- Fixed axle of a road wheel on a tracked robot; the wheel turns on two 608 bearings (8 x 22 x 7 mm).
- Datum: the wheel's middle. The bearings' inner rings begin 1.5 mm to each side and must be held apart there.
- The axle hangs between two 2 mm steel plates whose inner faces stand at +19.5 and −16.5 mm. Each has a reamed 6 mm hole that must locate it.
- Loose sleeves, 8.1 mm bore and 11 mm outside, fill the space from each bearing to its plate.
- An M4 x 8 screw from outside each plate clamps plate, sleeve and inner ring together.
- Radial load: up to 152 N.
- Grit, wet floors.
- Needed: 1,600 a year.

Everything on this axle is round and on one line, so it is turned from bar. Stainless 303 cuts cleanly and needs no coating on wet floors.

In the middle a collar, 11 mm in diameter and 3 mm wide, parts the inner rings. The journals are 7.98 mm, a sliding fit for the bearings. They stop 0.4 mm short of each plate, so that the screws squeeze the sleeves and rings and not the axle's own shoulder.

The 5.95 mm spigots enter the plates by 1.6 of 2 mm, so the screw heads seat on the plates. The M4 threads are 9.2 mm deep for 7.6 mm of screw.

The farther plate takes 70 N, 15.5 mm from the middle of the bearing next to it: 1.1 N m on an 8 mm section is 22 MPa. One end is 3 mm longer, to suit the offset plates.

The model, in build123d:

```python
"""Wheel axle."""

from build123d import *

BREAK = 0.3  # edge break and lead-in of turned pieces
PLATE = 2
BEARING_ID = 8
BEARING_GAP = 3
SLEEVE_D = 11
JOURNAL = BEARING_ID - 0.02
AXLE_SHORT = 0.4
BUSH_T = 1
ARM_NEAR = 16.5  # inner face of the inner arm plates
ARM_FAR = ARM_NEAR + PLATE + BUSH_T
ARM_SPIGOT = 5.95
ARM_SPIGOT_L = 1.6
ARM_TAP = 9.2


def turned(points):
    """Half section of a round piece along Z, from corners (diameter, z) or (diameter, z, chamfer)."""
    corners = [Vector(p[0] / 2, p[1]) for p in points]
    outline = []
    for k, (p, here) in enumerate(zip(points, corners)):
        near = (corners[k - 1], corners[(k + 1) % len(corners)])
        outline += [here + (n - here).normalized() * p[2] for n in near] if len(p) > 2 else [here]
    with BuildSketch(Plane.XZ) as section:
        Polygon(*outline, align=None)
    return section.sketch


def two_ends(upper, lower):
    """Corners of a section from its two halves; the lower one is given upside down."""
    return upper + [(p[0], -p[1], *p[2:]) for p in reversed(lower)]


def tapped_end(size, end, depth):
    """Corners of a countersunk blind thread in the end face z = end, from the axis outward."""
    return [(0, end - depth), (size, end - depth), (size, end, BREAK)]


def spigot_end(face, shoulder, d):
    """Corners of a tapped end whose spigot stands in the arm plate that begins at z = face, from the axis outward."""
    end = face + ARM_SPIGOT_L
    return [*tapped_end(4, end, ARM_TAP), (ARM_SPIGOT, end, BREAK), (ARM_SPIGOT, shoulder), (d, shoulder, BREAK)]


AXLE_COLLAR = [(JOURNAL, BEARING_GAP / 2), (SLEEVE_D, BEARING_GAP / 2, BREAK)]  # it parts the inner rings; each journal is a little shorter than what is clamped on it

with BuildPart() as axle:
    revolve(turned(two_ends(*[spigot_end(face, face - AXLE_SHORT, JOURNAL) + AXLE_COLLAR for face in (ARM_FAR, ARM_NEAR)])))

result = axle.part
```
